When an 11 kV load switch opens, a thin blade leaves last and takes the arc, so that the main contacts stay clean. Design the sprung contact which that blade leaves.

- It mounts on the side face of a fixed copper tongue, with M6 threads at 243 and 261 mm from the switch's axis.
- The blade's near face runs 16 mm out from that side face, and its tip reaches radius 160.
- A main blade, 5 mm thick, slides on the same side face up to radius 160, and must pass freely between tongue and contact.
- An arc-proof tip, 40 wide, 16 high and 4 thick, is to be brazed on where the blade passes, from radius 138 to 154.
- Press the blade with 15 to 20 N.
- It stands in a 44 mm wide opening of an insulating block.
- Carries 52.5 A, briefly up to 760 A.

Yearly need: 900.

Spring and conductor in one piece means beryllium copper, which does both and spares a separate spring. I cut a 2 mm leaf, 40 mm wide, by laser. That matches the tip and leaves 2 mm on each side in the opening. The fume of beryllium copper harms the lungs, so the laser needs extraction and filters made for it.

The leaf lies flat on the tongue at its screws, then cranks outward by 10 mm between radius 232 and 170. Its face toward the blade then lies 12 mm from the tongue, and the 4 mm tip fills the rest. Its other face stands 10 mm from the tongue, so the 5 mm main blade, which ends at radius 160, passes under it with 5 mm to spare. The blade presses the leaf toward the tongue, so it springs from the bend at radius 232, 86 mm from the tip's middle, with 3 × 130,000 × 26.7 / 86³ = 16.4 N/mm. That bend goes 0.7 degrees further than the leaf sits in service: the free tip stands 1.05 mm further out, and that preload gives roughly 17 N. From 15 to 20 N is only 0.3 mm at the tip, or 0.2 degrees, which is closer than a press brake holds. So each leaf, with its tip brazed on, is screwed to a gauge block and set by hand until the tip, pressed back to 16 mm from the block's face, pushes with 15 to 20 N. Where it leaves the tongue, the preload bends the leaf with 17 × 86 / 26.7 = 55 MPa, far below what the alloy stands.

The part in build123d (millimetres):

```python
"""Arcing contact."""

from functools import cache
from build123d import *

NX = (-1, 0, 0)
CLEAR = {3: 3.4, 4: 4.5, 5: 5.5, 6: 6.6, 8: 9, 10: 11, 12: 13.5, 16: 17.5}
SHEET = 2
CONTACT_T = 6
BLADE_W = 40
ARC_X = -20
ARC_BLADE = (24, 2)
ARC_LEAF_T = 2
ARC_LEAF_R = (138, 170, 232, 272)
ARC_LEAF_SCREWS = (243, 261)
CONTACT_TIP = (16, 4)


def folded(path, t=SHEET, plane=Plane.XY, r=None):
    """Section of a bent sheet along its middle line; the inside radius is one thickness, unless given for all or as a corner's third number."""
    line, radii = [Vector(*p[:2]) for p in path], [p[2] if len(p) > 2 else r or t for p in path]
    ways = [(b - a).normalized() for a, b in zip(line, line[1:])]
    left, right, corners = [], [], []
    for p, inside, a, b in zip(line, radii, [ways[0], *ways], [*ways, ways[-1]]):
        mitre = Vector(-a.Y - b.Y, a.X + b.X) * (t / 2 / (1 + a.dot(b)))
        left.append(p + mitre)
        right.append(p - mitre)
        if abs(turn := a.cross(b).Z) > 1e-6:
            corners += [(left[-1], inside + t * (turn < 0)), (right[-1], inside + t * (turn > 0))]
    with BuildSketch(plane) as section:
        Polygon(*[(p.X, p.Y) for p in right + left[::-1]], align=None)
        for corner, radius in corners:
            fillet(section.vertices().sort_by_distance(corner)[0], radius)
    return section.sketch


def bosses(d, points, along, length, mode=Mode.ADD):
    """Round features that start at the points."""
    with Locations(*[Plane(p, z_dir=along) for p in points]):
        Cylinder(d / 2, length, align=(Align.CENTER, Align.CENTER, Align.MIN), mode=mode)


def holes(d, points, along, depth):
    bosses(d, points, along, depth, Mode.SUBTRACT)


@cache
def make_arcing_contact():
    """A leaf on the tongue's side, drawn as it sits against the arcing blade, without the extra bend of its preload.
    z is the radius from the switch's axis; x = 0 is the middle of the tongue, whose side face lies on x = -3."""
    root, end = -(CONTACT_T + ARC_LEAF_T) / 2, ARC_X + (ARC_BLADE[1] + ARC_LEAF_T) / 2 + CONTACT_TIP[1]
    with BuildPart() as part:
        extrude(folded(list(zip((end, end, root, root), ARC_LEAF_R)), ARC_LEAF_T, Plane.XZ, 3 * ARC_LEAF_T), amount=BLADE_W / 2, both=True)
        holes(CLEAR[6], [(-CONTACT_T / 2, 0, r) for r in ARC_LEAF_SCREWS], NX, ARC_LEAF_T)
    return part.part


result = make_arcing_contact()
```
